One piece closes either end of a plotter's beam and carries it on wheels; 3,000 a year. Sizes: sideways from middle, height from desk.

- Inside: a 20 mm square beam, its M5 thread at height 77 and its hole for a 2 mm pin at (-7.6, 84.6). Wires leave its top slot.
- Wheels on M5 bolts: (±26, 54.4), fixed; (0, 13.6), set by an eccentric with a 7.1 mm boss, turning about (0.6, 13.6).
- Outside: a flat motor plate covers the beam's screw and slides 1 mm up or down on M3 screws at (±10, 89.5), (0, 26). A 16 mm pulley comes through at (0, 59), ringed by 5.7 mm screw heads on a 31 mm square.
- A stop meets the edge at (26, 34).
- Left end: switch, M2, (18.3, 26.6), (18.3, 33); clip, M3, (19, 88); arm, inside, with its own M3 threads, (15.5, 12), (21.5, 12).

Twist from a knock: 2.2 N m.

The motor plate has to lie flat over the beam's screw, so that screw must be countersunk. An M5 head sinks 2.85 mm before it meets its 5.5 mm hole, which is why I choose 4 mm sheet: 5052, light enough to move, laser-cut and anodised. The same 4 mm gives the pressed pin its grip.

The laser cuts the outline and the openings that need only clearance: 17 mm for the pulley and 7 mm for the screw heads, each lengthened by 2 mm for the slide. The holes that place wheels, beam and pin are drilled together in one jig, so their distances hold.

The twist loads the pin with 2,200 / 10.7 = 206 N. Lobes 32.5 mm from the middle leave metal round the upper wheels' bolts; below them the sides are straight at 26 mm, to meet the stop. A 7 mm notch in the top edge lets the wires out. The outline is symmetrical, so the plate serves either end.

The model, in CadQuery:

```python
"""End plate. The motor's plate lies against z = 0, the beam against the top. Every screw in it is driven from outside."""

import cadquery as cq

PROFILE = 20
HALF = PROFILE / 2
SLOT_MOUTH = 9.2
CLEAR = {2: 2.4, 2.5: 2.9, 3: 3.4, 4: 4.5, 5: 5.5}  # clearance holes, ISO 273
SINK = 2.24  # ISO 10642 head, in diameters
RAIL_Z = 34  # the rails stand just high enough for the lower wheels
ARM_U = 18.5
ARM_SCREW_PITCH = 6
ARM_SCREW_Z = 12
WHEEL_D = 24
WHEEL_CROWN = 6
PRELOAD = 0.04  # the eccentrics press the wheels into the slots
WHEEL_LEVEL = HALF + WHEEL_D / 2 - (SLOT_MOUTH - WHEEL_CROWN) / 2 - PRELOAD
ECCENTRIC_HOLE = 7.2
ECCENTRIC_THROW = 0.6  # leaves a wall on the boss
BOLT_HOLE = 5.1
EDGE = 0.3  # lead-in at a bore's mouth
MOTOR_HOLES = 31
BEAM_Z = 77
END_T = 4
Y_WHEEL_U = 26  # close enough for the belt to wrap 111 degrees of its pulley
Y_MOTOR_Z, Y_MOTOR_SLIDE = 59, 1  # each way in its plate's slots, to tension the belt
MOTOR_PLATE_EAR_U, MOTOR_PLATE_EAR_Z, MOTOR_PLATE_FOOT_Z = 10, 89.5, 26  # its three screws
PULLEY_PASS, HEAD_PASS = 17, 7  # the end plate's openings for the pulley and for the heads of the motor's screws
END_TOP, END_HALF, END_STOP_U, END_BOTTOM = 96, 24, 26, 6
END_LOBE = 6.5
WIRE_NOTCH_W, WIRE_NOTCH_Z = 7, 83.5
DOWEL_D = 2
DOWEL_AT = 7.6
DOWEL_SEAT = DOWEL_D - 0.02
Y_SWITCH_U, Y_SWITCH_Z = 18.3, 29.8
GANTRY_CLIP_U, GANTRY_CLIP_Z = 19, 88
SWITCH_HOLES = 6.5


def square(side):
    return [(a * side / 2, b * side / 2) for a in (-1, 1) for b in (-1, 1)]


END_WHEELS = [(-Y_WHEEL_U, RAIL_Z + WHEEL_LEVEL), (Y_WHEEL_U, RAIL_Z + WHEEL_LEVEL), (0, RAIL_Z - WHEEL_LEVEL)]
END_MOTOR_SCREWS = [(u, Y_MOTOR_Z + z) for u, z in square(MOTOR_HOLES)]
MOTOR_PLATE_SCREWS = [(-MOTOR_PLATE_EAR_U, MOTOR_PLATE_EAR_Z), (MOTOR_PLATE_EAR_U, MOTOR_PLATE_EAR_Z), (0, MOTOR_PLATE_FOOT_Z)]
ARM_SCREWS = [(ARM_U + side * ARM_SCREW_PITCH / 2, ARM_SCREW_Z) for side in (-1, 1)]
END_SWITCH_SCREWS = [(Y_SWITCH_U, Y_SWITCH_Z + side * SWITCH_HOLES / 2) for side in (-1, 1)]
END_DOWEL = (-DOWEL_AT, BEAM_Z + DOWEL_AT)
END_ECCENTRIC = (ECCENTRIC_THROW, END_WHEELS[2][1])
END_TAPS = {2: END_SWITCH_SCREWS, 3: MOTOR_PLATE_SCREWS + [(GANTRY_CLIP_U, GANTRY_CLIP_Z)]}

TOP = cq.Workplane("XY", origin=(0, 0, END_T))
UNDERSIDE = cq.Workplane(cq.Plane(origin=(0, 0, 0), xDir=(1, 0, 0), normal=(0, 0, -1)))  # its y points down the plate


def end_plate_blank():
    """Its x is the distance sideways from the middle and its y is the height; seen from the beam's side."""
    upper, notch = END_WHEELS[1][1], WIRE_NOTCH_W / 2
    side = [(END_STOP_U, END_BOTTOM, 4), (END_STOP_U, upper - 12, 3), (Y_WHEEL_U + END_LOBE, upper - 5, 5), (Y_WHEEL_U + END_LOBE, upper + 5, 5),
            (END_HALF, upper + 16, 8), (END_HALF, END_TOP, 4), (notch, END_TOP, 1.5), (notch, WIRE_NOTCH_Z, 1.5)]
    corners = side + [(-u, z, r) for u, z, r in reversed(side)]
    blank = cq.Workplane("XY").polyline([(u, z) for u, z, _ in corners]).close().extrude(END_T)
    for u, z, radius in corners:
        blank = blank.edges(cq.selectors.NearestToPointSelector((u, z, END_T / 2))).fillet(radius)
    for d, places in ((PULLEY_PASS, [(0, Y_MOTOR_Z)]), (HEAD_PASS, END_MOTOR_SCREWS)):
        slots = cq.Workplane("XY").pushPoints(places).slot2D(2 * Y_MOTOR_SLIDE + d, d, 90).extrude(END_T)
        blank = blank.cut(slots)
    return blank


plate = end_plate_blank()
for d, places in ((CLEAR[3], ARM_SCREWS), *END_TAPS.items()):
    plate = plate.copyWorkplane(TOP).pushPoints(places).hole(d)
for p, d in ((END_ECCENTRIC, ECCENTRIC_HOLE), (END_DOWEL, DOWEL_SEAT)):
    plate = plate.copyWorkplane(TOP).pushPoints([p]).cskHole(d, d + 2 * EDGE, 90)
plate = (
    plate.copyWorkplane(UNDERSIDE)
    .pushPoints([(u, -z) for u, z in END_WHEELS[:2]])
    .cskHole(BOLT_HOLE, BOLT_HOLE + 2 * EDGE, 90)
    .copyWorkplane(UNDERSIDE)
    .pushPoints([(0, -BEAM_Z)])
    .cskHole(CLEAR[5], SINK * 5, 90)
)

result = plate
```
